Rear piston of a small air gripper, 1,000 a year. It slides 2.8 mm in a 16 mm bore, 180 times a minute. Distances run forward from its rear face, which stops on a cap.

- Air on the front: up to 0.6 MPa, 104 N. It enters through a 1 mm hole in the bore wall, at 8.8 mm when the piston is fully forward.
- A stem with a 6.03 mm seat is pressed in from the rear. Its flange, 10.5 mm wide and 0.8 thick, bears forward at 6.5 mm and takes the pull.
- A spring, 10.5 mm outside, pushes on that flange with up to 33 N.
- It carries a 13 x 16 x 2.1 lip seal, a split ring magnet 15.7 x 12.5 x 3, and a rubber bumper 12.4 wide and 1.5 thick whose front lies at 11.4 mm.

All that this piston carries is concentric, so skirt, grooves and stem seat are turned in one chucking, from 6061-T6. Hard anodising protects the 15.9 mm skirt.

A 10.9 mm pocket, 6.5 deep, takes spring and flange. The magnet's groove lies round it and leaves 0.8 mm of wall. That wall carries only the stop on the cap: 71 N on about 29 mm² is 2.4 MPa. The seal sits further forward, in a groove 2.5 mm wide.

The stem's bore is 6.00 mm and 3.4 long with its lead-in, a 0.03 mm press that keeps it straight and airtight. It carries no pull, since air and spring both press the flange home. Ahead of the skirt, at 8.3 mm, the nose drops to 14 mm, so air can spread round it from the inlet. Its front has a 12 mm seat, 0.8 deep, that grips the bumper.

The model, in CadQuery:

```python
"""Piston B."""

import cadquery as cq

EDGE = 0.3
BORE = 16
PISTON_D, SEAL_ROOT, SEAL_GROOVE_W = 15.9, 13, 2.5  # grooves for miniature pneumatic U-cups of 1.5 section
STEM_BORE = 6
PISTON_B_L = 10.7
B_SKIRT_L = 8.3
B_NOSE_D = 14
B_SEAL_Z = 4.7
B_POCKET = 6.5
MAGNET_Z, MAGNET_GROOVE_W = 0.8, 3.1
MAGNET_BORE = 12.5
BUMPER_SEAT_D = 12
BUMPER_SEAT = 0.8
SPRING_POCKET_D = 10.9


def half_section(*corners):
    """The half section of a round piece, from (diameter, z) corners."""
    return cq.Workplane("XZ").polyline([(d / 2, z) for d, z in corners]).close()


def groove(inner, outer, z, width):
    """A square groove between two diameters, to be cut."""
    return cq.Workplane("XY", origin=(0, 0, z)).circle(outer / 2).circle(inner / 2).extrude(width)


def barrel(d, start, end, edge=EDGE):
    """The corners of an outside diameter with a chamfer at each end."""
    return [(d - 2 * edge, start), (d, start + edge), (d, end - edge), (d - 2 * edge, end)]


seat = PISTON_B_L - BUMPER_SEAT
# The air comes in round the nose, which holds the bumper
piston = (
    half_section((SPRING_POCKET_D, 0), *barrel(PISTON_D, 0, B_SKIRT_L), (B_NOSE_D, B_SKIRT_L),
                 (B_NOSE_D, PISTON_B_L), (BUMPER_SEAT_D + 2 * EDGE, PISTON_B_L),
                 (BUMPER_SEAT_D, PISTON_B_L - EDGE), (BUMPER_SEAT_D, seat), (STEM_BORE, seat),
                 (STEM_BORE, B_POCKET + EDGE), (STEM_BORE + 2 * EDGE, B_POCKET), (SPRING_POCKET_D, B_POCKET))
    .revolve(360, (0, 0), (0, 1))
    .cut(groove(MAGNET_BORE, BORE, MAGNET_Z, MAGNET_GROOVE_W))
    .cut(groove(SEAL_ROOT, BORE, B_SEAL_Z, SEAL_GROOVE_W))
)

result = piston
```
